- Ties the rear edge of a rotor hood's side plate to the frame behind it, and must release when the side plate comes off.
- Datum: rotor axis; x outward from the machine's middle, y rearward, z up.
- Side plate: outer face at x 1,310, rear edge at y 785.
- Frame: flat face at y 785, with M20 threads 20 mm deep at x 1,355 and z 300, 440 and 580.
- Free height: from the skid at z 150 to a flange at z 670.
- Load: 31 kN pulling the side plate off the frame, when the machine backs and the hood catches.
- Bolts are reached from the front. Mud and stones.
- 10 a year.

The bar acts as a flange: fixed to the side plate along one edge and bolted to the frame. It is a plain 90 × 400 mm strip, laser-cut from 25 mm S355 and welded to the side plate's outer face.

Its 90 mm width puts the bolt line in the middle, 45 mm from the plate. That leaves room for a socket beside the plate and an equal margin outside.

The pull gives each bolt about 10 kN at a 45 mm lever, or 0.47 kN m. Over the 140 mm of bar that belongs to one bolt, 25 mm of thickness sees 32 MPa. It also lets a standard M20 × 45 bolt fill the frame's 20 mm of thread exactly.

The length runs from z 240 to 640, 60 mm past the end bolts, and stays clear of skid and flange. The holes are 22 mm, so the bolts still enter after the weld has moved the bar a little.

The part in build123d (millimetres):

```python
"""Foot bar.

x runs from the bolt line, which lies 1355 from the machine's middle; y and z run from the rotor axis.
"""

import math
from build123d import *

def polar(r, angle, at=(0, 0)):
    return at[0] + r * math.cos(math.radians(angle)), at[1] + r * math.sin(math.radians(angle))


def heading(a, b):
    return math.degrees(math.atan2(b[1] - a[1], b[0] - a[0]))


def grid(across, along):
    return [(a, b) for a in across for b in along]


def rect(a0, a1, b0, b1, r=0):
    return [(a0, b0, r), (a1, b0, r), (a1, b1, r), (a0, b1, r)]


CLEAR = {3: 3.4, 5: 5.5, 6: 6.6, 8: 9, 10: 11, 12: 13.5, 16: 17.5, 20: 22, 24: 26}  # ISO 273 medium
FLANGE_W = 90
FLANGE_T = 25
FOOT_BOLTS = (300, 440, 580)
FRAME_FRONT = 785


def front(y=0):
    """Sketch in (x, z); extrudes forward."""
    return Plane.XZ.offset(-y)


def level(z=0):
    """Sketch in (x, y); extrudes upward."""
    return Plane.XY.offset(z)


def closed(plane, corners):
    """The face inside a row of corners, each one point or the three points of an arc."""
    edges = []
    for corner, following in zip(corners, corners[1:] + corners[:1]):
        if len(corner) == 3:
            edges.append(Edge.make_three_point_arc(*corner))
        if math.dist(corner[-1], following[0]) > 1e-6:
            edges.append(Edge.make_line(corner[-1], following[0]))
    face = Face(Wire(edges))
    return plane.location * (face if face.normal_at().Z > 0 else -face)


def turn_at(a, b, c):
    return (heading(b, c) - heading(a, b) + 180) % 360 - 180


def outline(plane, points):
    """A polygon; a third number rounds that corner."""
    corners = []
    for a, b, c in zip(points[-1:] + points[:-1], points, points[1:] + points[:1]):
        r, turn, way = b[2] if len(b) > 2 else 0, turn_at(a, b, c), heading(a, b)
        inward = math.copysign(90, turn)
        centre = polar(r, way + inward, polar(-r * math.tan(math.radians(abs(turn) / 2)), way, b))
        corners.append([polar(r, way - inward + turn * k / 2, centre) for k in range(3)] if r else [b[:2]])
    return closed(plane, corners)


def disc(plane, d, bore=0, at=(0, 0)):
    return plane.location * Pos(*at) * Face(Wire.make_circle(d / 2), [Wire.make_circle(bore / 2)] if bore else [])


def boss(plane, points, d, height, mode=Mode.ADD):
    extrude([disc(plane, d, at=p[:2]) for p in points], height, dir=plane.z_dir, mode=mode)


def holes(plane, points, d, depth=None):
    """Through holes, or holes `depth` deep against the plane's normal."""
    boss(plane if depth else plane.offset(9000), points, d, -(depth or 18000), Mode.SUBTRACT)


def block(x0, x1, y0, y1, z0, z1, r=0, mode=Mode.ADD):
    extrude(outline(level(z0), rect(x0, x1, y0, y1, r)), z1 - z0, mode=mode)


with BuildPart() as piece:
    block(-FLANGE_W / 2, FLANGE_W / 2, FRAME_FRONT - FLANGE_T, FRAME_FRONT, 240, 640)
    holes(front(), grid([0], FOOT_BOLTS), CLEAR[20])

result = piece.part
```
